Where a 420 V copper stem passes a transformer's cover, an insulator is needed on the oil side. Each transformer has four stems; order 800 a year.

Measure down from the cover's underside, on the stem's axis.

- The cover has a hole of 90. Round it lies a gasket, 86.5 to 125 in diameter, 1.6 thick when squeezed.
- The upper insulator's neck, 86 in diameter, comes through the hole and ends at 21.65.
- The stem is 48.45 in diameter.
- A brass piece on the stem, 88 in diameter, has its face at 43.2. A flat gasket of the same diameter, 1.6 thick when squeezed, lies on it. A nut above the cover pulls this stack together, so the insulator is pressed along its axis.
- A rib under the cover passes 79.6 from the axis.

Test voltage is 3 kV AC, stem to cover. Oil reaches 100 °C. The transformer is filled under vacuum, and the space round the stem must lose its air and fill with oil.

The insulator is squeezed for decades in hot oil beside a warm conductor. Porcelain does not creep or age there, and it is strong in compression. It is turned from an extruded blank, glazed and fired.

The height is 40: 43.2 less two gaskets. The shape is a cup. Its recess, 90 across and 26 deep, takes in the upper neck by 20, so no straight path leads from the stem to the hole's edge. The neck has 2 of room all round and 6 below it, since fired sizes vary. The bore is 50, for the stem.

The rim is 125 across, to match its gasket, and its wall is 17.5 thick; the floor is 14. Below the recess the outside narrows to 104, which still stands 8 beyond the brass piece.

The lower gasket would seal air in round the stem. A half-round groove, 6 wide and 3 deep, therefore crosses the foot from side to side. It is cut before firing, in a face that is only pressed.

The model, in CadQuery:

```python
"""LV lower porcelain. The groove across its foot lets the air out of the bushing's inner chamber, and the oil in.

Origin on the stem's axis at the foot, 41.6 below the cover's underside; z points up to the cover.
"""

import cadquery as cq

LV_HOLE = 90
LV_BORE = 50
LV_SEAT_D = 125
LV_WAIST_D = 104
LV_LOWER_H = 40
LV_LOWER_RECESS = 26
LV_OIL_WAY = 6  # half-round groove across the lower porcelain's foot


def turned(points):
    """A round piece from its (radius, z) outline."""
    return cq.Workplane("XZ").polyline(points).close().revolve(360, (0, 0, 0), (0, 1, 0))


floor = LV_LOWER_H - LV_LOWER_RECESS
cup = turned([(LV_BORE / 2, 0), (LV_WAIST_D / 2, 0), (LV_SEAT_D / 2, floor), (LV_SEAT_D / 2, LV_LOWER_H),
              (LV_HOLE / 2, LV_LOWER_H), (LV_HOLE / 2, floor), (LV_BORE / 2, floor)])
oil_way = cq.Workplane("YZ").circle(LV_OIL_WAY / 2).extrude(LV_SEAT_D / 2, both=True)

result = cup.cut(oil_way)
```
